- Backbone of the right swing arm of a vehicle: the drive unit hangs under it, two pivot ribs stand on it, and the anti-tip plates grip its tail.
- Datum: x forward from the drive axle, y left from the vehicle's middle (so negative here), z up from the ground; mm.
- Gear case below: flat top at z 260, x 30 to 140, with M6 threads at x 45 and 105, y -188 and -218. Its bearing boss round the axle, x -26 to 26, reaches out to y -258 and up to z 201.
- Ribs above: 4 thick, centred at y -176 and -206, from x 35 to 240.
- Anti-tip plates: centred at y -177 and -211. They end at x 25 and grip a tail that ends at x -105.
- In a backward tip the roller at x -202 pushes up with at most 630 N.
- Room: y -160 to -261. The motor, from x 140 forward, reaches out to y -250 (-254 at its brush caps, x 313) and up to z 259.
- Outdoors, dry. One a year.

Between the anti-tip plates, which end at x 25, and the ribs, which start at x 35, nothing stiffens this part but its own section. That gap decides the shape.

The roller's 630 N at a lever of 237 mm bends it by 149 N m. A flat plate 88 x 4 mm has a section modulus of 235 mm³ and would see about 635 MPa. I turn the outer edge down by 52 mm. The angle section then has about 3,400 mm³ and the bending stress drops to some 43 MPa, with some sideways bending and twist on top.

The flange goes outboard, in the 11 mm between motor and tyre. It stands at y -252 to -256, which leaves 2 mm to the motor and 5 mm to the tyre. Its lower edge at z 208 passes 7 mm above the gear case's bearing boss, so it can't go much deeper.

Laser cutting and one bend make it from 4 mm S355, with no tooling for a single piece. Four 6.6 mm holes take the gear case's screws. The flange has one slot near its front end.

The part in CadQuery (millimetres):

```python
"""Right saddle."""

import cadquery as cq

CLEAR = {3: 3.4, 4: 4.5, 5: 5.5, 6: 6.6, 8: 9}  # ISO 273 clearance holes
PLATE, PLATE_R = 4, 4  # heavy brackets: thickness, inner bend radius
TYRE_D = 350
AXLE_Z = TYRE_D / 2
DRIVE_Y = 208
CASE_TOP = 85
MOUNT_SCREWS = [(x, z) for x in (45, 105) for z in (-20, 10)]
SADDLE_Z, SADDLE_REAR, SADDLE_FRONT, SADDLE_IN, SADDLE_OUT, SADDLE_LOW = AXLE_Z + CASE_TOP, -105, 244, 168, 256, 208


def make_left_saddle():
    bend_y, bend_z = SADDLE_OUT - PLATE - PLATE_R, SADDLE_Z - PLATE_R
    plate = (
        cq.Workplane("YZ", origin=(SADDLE_REAR, 0, 0))
        .moveTo(SADDLE_IN, SADDLE_Z)
        .lineTo(bend_y, SADDLE_Z)
        .tangentArcPoint((SADDLE_OUT - PLATE, bend_z), relative=False)
        .lineTo(SADDLE_OUT - PLATE, SADDLE_LOW)
        .lineTo(SADDLE_OUT, SADDLE_LOW)
        .lineTo(SADDLE_OUT, bend_z)
        .tangentArcPoint((bend_y, SADDLE_Z + PLATE), relative=False)
        .lineTo(SADDLE_IN, SADDLE_Z + PLATE)
        .close()
        .extrude(SADDLE_FRONT - SADDLE_REAR)
    )
    screws = (
        cq.Workplane("XY")
        .pushPoints([(x, DRIVE_Y + z) for x, z in MOUNT_SCREWS])
        .circle(CLEAR[6] / 2)
        .extrude(SADDLE_Z + 2 * PLATE)
    )
    slot = (
        cq.Workplane("XZ")
        .center(SADDLE_FRONT - 26, SADDLE_LOW + 24)
        .slot2D(26, 10)
        .extrude(-SADDLE_OUT)
    )
    return plate.cut(screws).cut(slot)


result = make_left_saddle().mirror("XZ")
```
